- Hangs the heated stack of a dry bath inside its plastic housing. Datum: the stack's vertical axis; y back.
- Stack: four spacers, 7 across, stand on top at (±35,±19.5), with M3 screws from below.
- Housing: M3 threads above, at (±38,−37) and (±46,32).
- Room: 99.8 wide; 36 behind the axis.
- Loads, all downward: 4 N of weight, 20 N from a hand pressing tubes in, perhaps off centre, and 40 N from a squeezed gasket. It must not sag enough to open that gasket.
- A heater harness passes near (−8,−38) and is to be tied there.
- Warm, dry air.
- Quantity: 3,000 a year.

A flat sheet joins both screw patterns without bends, so galvanised steel is laser-cut and only deburred. Plastic would need ribs and would creep in the warmth under the gasket's steady force.

It measures 99 x 78 mm, with 3 mm corners, and reaches 35.5 mm behind the axis. All eight screw holes are 3.4 mm.

Each front spacer is 17.8 mm from its housing screw. In the worst case one takes the weight, the whole hand load and its quarter of the gasket's force: 4 + 20 + 10 = 34 N. Across a 20 mm strip of 1.5 mm sheet that gives 34 x 17.8 / 7.5 = 81 MPa, below the yield of mild sheet, and a sag of about 0.1 mm.

Two 4 mm holes, 9 mm apart at the front edge, take a cable tie for the harness.

The model, in OpenSCAD:

```openscad
// Carrier. The origin lies 37 mm in front of the stack's axis, on the sheet's underside.

$fn = 96;

BLOCK_Y = 37;
STANDOFFS = [for (x = [-35, 35], y = [-19.5, 19.5]) [x, y]];
TIE_X = -8;
TIE_Y = -1;
SHEET = 1.5;
CARRIER = [99, 78];
CARRIER_R = 3;
CARRIER_Y = 33.5;
M3_CLEAR = 3.4;
MID_BOSSES = [[-38, 0], [38, 0]];
REAR_BOSSES = [[-46, 69], [46, 69]];

module rounded_rectangle(size, r) {
    offset(r = r)
        square([size.x - 2 * r, size.y - 2 * r], center = true);
}

linear_extrude(height = SHEET)
    difference() {
        translate([0, CARRIER_Y])
            rounded_rectangle(CARRIER, CARRIER_R);

        for (pos = concat(MID_BOSSES, REAR_BOSSES, [for (s = STANDOFFS) s + [0, BLOCK_Y]]))
            translate(pos)
                circle(d = M3_CLEAR);

        // for a cable tie
        for (x = [-4.5, 4.5])
            translate([TIE_X + x, TIE_Y])
                circle(r = 2);
    }
```
